A ball-shaped motor hub stands on this part, which plugs onto twelve brick studs (4.8 mm across, 1.7 mm high, 8 mm pitch, a 4 × 4 field without corners) under 50 N and carries the hub's pouch cell on its inner side. The cell measures 27 × 20.5 × 5.2 mm, its length along x, and comes with a 1 mm adhesive foam pad; with z downward from the ball's centre, it must stay beyond z = 11.2 to clear the motor's carrier and the housing's screw wells. Two shells close along x to form the window that holds the part: 16.05 mm radius from z = 17.1 to 18.55, then a seat widening from 16.45 to 17.0 mm at z = 19.2, with 2 mm wide locating ribs behind its edge at y = −5 (+x side) and y = 5 (−x side). Yearly need: 20,000.

Two jobs share one ABS moulding: a brick socket outside and a nest for the cell inside.

The socket is 1.9 mm deep for 1.7 mm studs, with its rim at z = 21.6. The plain middle tube, 6.55 mm across, grips studs of 4.8 mm; the other tubes have flats 6.47 mm apart, which grip slightly larger ones. Chamfered mouths lead the studs in. A 1.9 mm floor remains above the socket, with its inner face at z = 17.8.

On the pad, the cell lies between z = 16.8 and 11.6, so it clears the limit of 11.2 by 0.4 mm. Four short walls hold it with 0.3 mm a side and cover 2.5 mm of its thickness. The corners of the cell's 27 × 20.5 mm outline lie 17 mm from the middle, outside the part's 15.95 mm radius neck, so the neck is cut back there and the tongues behind the window's edge are 15.6 mm wide.

The groove between tongues and lip needs two slides in the injection mould.

The model, in CadQuery:

```python
"""Base plate."""

from math import cos, radians, sqrt, tan
import cadquery as cq

PITCH = 8
TUBE_FLATS, TUBE_BORE, SCALLOP_D, SOCKET_DEPTH, TUBE_LEAD = 6.47, 4.8, 4.9, 1.9, 0.25  # the 6.5 / 4.8 tube, fitted to studs of 4.85 to 4.9
TUBE_D = 6.65  # between the flats that meet the studs, so that the wall fills
MIDDLE_TUBE_D = 6.55  # this one has no flats, and also grips studs of 4.8
STUDS = [(x * PITCH / 2, y * PITCH / 2) for x in (-3, -1, 1, 3) for y in (-3, -1, 1, 3) if abs(x * y) < 9]
TUBES = [(0, 0), (PITCH, 0), (0, PITCH), (-PITCH, 0), (0, -PITCH)]
RIB = 1
DRAFT = 0.5
ROOT_FILLET = 0.5
FIT = 0.1
LEAD_IN = 0.3
SEAT = 19.2
WINDOW_R, LEDGE = 16.05, 17.1  # opening for each plate and the ledge behind it
STEP, STEP_R = 18.55, 16.35  # step in the window that the plate's lip bears on
KEY_AT, KEY_W = 5, 2  # rib that clocks each plate
RIM_BLEND = 0.8
SOCKET_R = 14.8
PLATE_R = 16.9
NECK_R, NECK_BORE_R = WINDOW_R - FIT, 14.9
TONGUE_TOP, TONGUE_END, TONGUE_W, TONGUE_LEAD = LEDGE - FIT, 16, 24, 0.2
GRID_RIB = 1.2
BASE_FACE, BASE_RIM_R, BASE_ROOT = 21.6, 15.9, 20.1
BASE_INSIDE = 17.8
NEST_TOP, NEST_SIDE_L, NEST_END_L, NEST_PLAY, BASE_TONGUE_W = 14.3, 12, 8, 0.3, 15.6  # walls round the cell
CELL_L = 27
CELL_W = 20.5


def level(z):
    return cq.Workplane("XY", origin=(0, 0, z))


def blade(width, height, start, end):
    """A drafted rectangular rib or core, width x height at its free end at height start, and larger toward its root at end."""
    more = 2 * abs(end - start) * tan(radians(DRAFT))
    return level(end).rect(width + more, height + more).extrude(start - end, taper=DRAFT)


def brick_socket(floor):
    """The room that twelve studs enter: a round pocket with five tubes, and four U-shaped recesses that open to the rim."""
    top = floor + SOCKET_DEPTH
    recess_r = PITCH * sqrt(2) + PITCH / 2
    flat_r = (PITCH * sqrt(2) - TUBE_FLATS) / 2
    flats = cq.Sketch().push(STUDS).regularPolygon(flat_r / cos(radians(22.5)), 8, 22.5)
    tubes = (
        level(floor)
        .polarArray(recess_r, 45, 360, 4)
        .slot2D(PITCH + TUBE_D, TUBE_D)
        .extrude(SOCKET_DEPTH)
        .union(level(floor).polarArray(PITCH, 0, 360, 4).circle(TUBE_D / 2).extrude(SOCKET_DEPTH))
        .cut(level(floor).placeSketch(flats).extrude(SOCKET_DEPTH))
        .union(level(floor).circle(MIDDLE_TUBE_D / 2).extrude(SOCKET_DEPTH))
        .cut(level(floor).pushPoints(TUBES).circle(TUBE_BORE / 2).extrude(SOCKET_DEPTH))
    )
    lead_r = TUBE_D / 2 + FIT
    lead_in = (
        cq.Workplane("XZ")
        .polyline([(lead_r, top), (lead_r - TUBE_LEAD - FIT, top), (lead_r, top - TUBE_LEAD - FIT)])
        .close()
        .revolve(360, (0, 0, 0), (0, 1, 0))
    )
    pocket = (
        level(floor)
        .circle(SOCKET_R)
        .extrude(SOCKET_DEPTH)
        .union(level(floor).pushPoints(STUDS).circle(SCALLOP_D / 2).extrude(SOCKET_DEPTH))
        .cut(tubes)
        .union(
            level(top)
            .polarArray(recess_r, 45, 360, 4)
            .slot2D(PITCH + TUBE_BORE, TUBE_BORE)
            .extrude(-SOCKET_DEPTH, taper=2 * DRAFT)
        )
    )
    for x, y in TUBES:
        pocket = pocket.union(lead_in.translate((x, y, 0)))
    return pocket


def plate_blank(crown, rounded, radius):
    """A disc whose neck fits a window, with two notched tongues that reach behind the ledge.
    crown: the rest of its section, from the lip over the face to the neck's bore; one of its corners is rounded."""
    start = (NECK_BORE_R, TONGUE_END)
    section = (
        cq.Sketch()
        .polygon([
            start, (PLATE_R, TONGUE_END), (PLATE_R, TONGUE_TOP - TONGUE_LEAD), (PLATE_R - TONGUE_LEAD, TONGUE_TOP),
            (NECK_R, TONGUE_TOP), (NECK_R, STEP), (STEP_R, STEP), (PLATE_R, SEAT), *crown, start,
        ])
        .vertices(cq.selectors.NearestToPointSelector((*rounded, 0)))
        .fillet(radius)
        .reset()
        .vertices(cq.selectors.NearestToPointSelector((*crown[-1], 0)))
        .fillet(ROOT_FILLET)
        .reset()
    )
    plate = cq.Workplane("XZ").placeSketch(section).revolve(360, (0, 0, 0), (0, 1, 0))
    # Tongues and key notches
    depth = TONGUE_TOP - TONGUE_END
    notches = (
        level(TONGUE_END)
        .pushPoints([(PLATE_R, -KEY_AT), (-PLATE_R, KEY_AT)])
        .rect(PLATE_R, KEY_W + 2 * FIT)
        .extrude(depth)
        .cut(level(TONGUE_END).circle(NECK_R).extrude(depth))
    )
    sides = level(TONGUE_END).rarray(1, TONGUE_W + PLATE_R, 1, 2).rect(2 * PLATE_R, PLATE_R).extrude(depth)
    return plate.cut(notches).cut(sides)


root, length, width = (BASE_RIM_R, BASE_ROOT), CELL_L + 2 * NEST_PLAY, CELL_W + 2 * NEST_PLAY
crown = [root, (BASE_RIM_R, BASE_FACE), (0, BASE_FACE), (0, BASE_INSIDE), (NECK_BORE_R, BASE_INSIDE)]
plate = plate_blank(crown, root, RIM_BLEND).cut(brick_socket(BASE_FACE - SOCKET_DEPTH))

# Nest for the cell: the neck is cut back at its corners, and four walls locate it
plate = plate.cut(level(TONGUE_END).rect(length, width).extrude(TONGUE_TOP - TONGUE_END)).cut(
    level(TONGUE_END)
    .rarray(1, (TONGUE_W + BASE_TONGUE_W) / 2, 1, 2)
    .rect(2 * PLATE_R, (TONGUE_W - BASE_TONGUE_W) / 2)
    .extrude(TONGUE_TOP - TONGUE_END)
)
for side in (-1, 1):
    plate = plate.union(
        blade(NEST_SIDE_L, RIB, NEST_TOP, BASE_INSIDE).translate((0, side * (width + RIB) / 2, 0))
    ).union(
        blade(GRID_RIB, NEST_END_L, NEST_TOP, BASE_INSIDE).translate((side * (length + GRID_RIB) / 2, 0, 0))
    )
plate = plate.faces("<Z").edges().chamfer(LEAD_IN)

result = plate
```
